A cartridge heater must be changeable from the front of a diffusion pump while the pump stays under vacuum. Please design the tube that holds it: air inside, vacuum and hot oil outside.

Distances are from the pump's vertical axis, along the heater's line. The pump wall's front surface is at 28.6 mm, with a 12.5 mm hole. A copper block, 47.3 mm across, has a 12.5 mm hole right through on the same line. Behind the axis the tube must end before 24 mm. A shield stands 42.5 mm in front, with a slot 14.6 mm wide; there is free room from there to 65 mm.

The cartridge is 9.45 mm in diameter and 69.85 mm long. Its first 28.6 mm from the leads is unheated, and the rest should lie in the block. It gives 250 W, can reach 500 °C and must not creep out. Yearly need: 1,500.

The cartridge needs a close bore, so I ream it to 9.525 mm, which leaves 0.075 mm of play for the heat to cross. The bore is blind, 72 mm deep, and keeps a 1.4 mm wall against the vacuum. 304L stands the heat and brazes to both wall and block; the 12.4 mm outside leaves 0.05 mm a side for filler.

The tube runs from 54 mm in front of the axis to 22 mm behind it. With the cartridge 1 mm inside the mouth, its heated part begins 24.4 mm in front, within 1 mm of the block's edge.

A 14 mm neck stops against the pump wall and sets the depth. It passes the shield's slot with 0.3 mm a side. Outside the shield the tube grows to a 20 mm nose, which gives an M3 set screw about 5 mm of metal. The screw bears on the unheated end, 8 mm from the mouth. Six shallow grooves ring the nose. All of it is turned, then cross drilled and tapped.

CAD program (FreeCAD, mm):

```python
"""Heater tube. Z = 0 is its mouth, 54 mm in front of the pump's axis; +Z points out to the front, and +Y up."""

import math
import FreeCAD as App
import Part
from FreeCAD import Vector

M3 = 3
SLIP = 0.1
BODY_D = 57.15
HEATER_Y = -54
NOSE_D = 20
NOSE_L = 11
MOUTH_D, MOUTH_DEEP = 16, 1
RIB_PITCH, RIB_COUNT, RIB_GAP, RIB_DEEP = 1.5, 6, 0.6, 0.3
WELL_D, WELL_NECK, WELL_L, WELL_DEEP = 12.5, 14, 76, 72
WELL_BORE = 9.525
GRUB_AT = 8  # on the cartridge's cold end, behind its seal


def drill_point(d, angle=118):
    return d / 2 / math.tan(math.radians(angle / 2))


def section(outside, inside):
    """Half section from two (radius, height) contours that both run upward."""
    points = [Vector(r, 0, z) for r, z in [*outside, *reversed(inside)]]
    return Part.Face(Part.makePolygon(points + points[:1]))


def revolve(face):
    return face.revolve(Vector(0, 0, 0), Vector(0, 0, 1), 360)


WELL_OUT = [((WELL_D - SLIP) / 2 - 0.5, -WELL_L), ((WELL_D - SLIP) / 2, 0.5 - WELL_L), ((WELL_D - SLIP) / 2, HEATER_Y + BODY_D / 2),
            (WELL_NECK / 2, HEATER_Y + BODY_D / 2), (WELL_NECK / 2, -NOSE_L), (NOSE_D / 2, -NOSE_L), (NOSE_D / 2, -0.5), (NOSE_D / 2 - 0.5, 0)]
RIBS = [-RIB_PITCH * (i + 1) - RIB_GAP for i in range(RIB_COUNT)]

tube = revolve(section(WELL_OUT, [(0, -WELL_L), (0, -WELL_DEEP - drill_point(WELL_BORE, 140)), (WELL_BORE / 2, -WELL_DEEP),
                                  (WELL_BORE / 2, 0)]))
tube = tube.cut(Part.makeCylinder(MOUTH_D / 2, MOUTH_DEEP, Vector(0, 0, -MOUTH_DEEP)))
for z in RIBS:
    outer, inner = NOSE_D / 2 + RIB_DEEP, NOSE_D / 2 - RIB_DEEP
    tube = tube.cut(revolve(section([(outer, z), (outer, z + RIB_GAP)], [(inner, z), (inner, z + RIB_GAP)])))
tube = tube.cut(Part.makeCylinder(M3 / 2, NOSE_D, Vector(0, 0, -GRUB_AT), Vector(0, 1, 0)))

result = tube
Part.show(result)
```
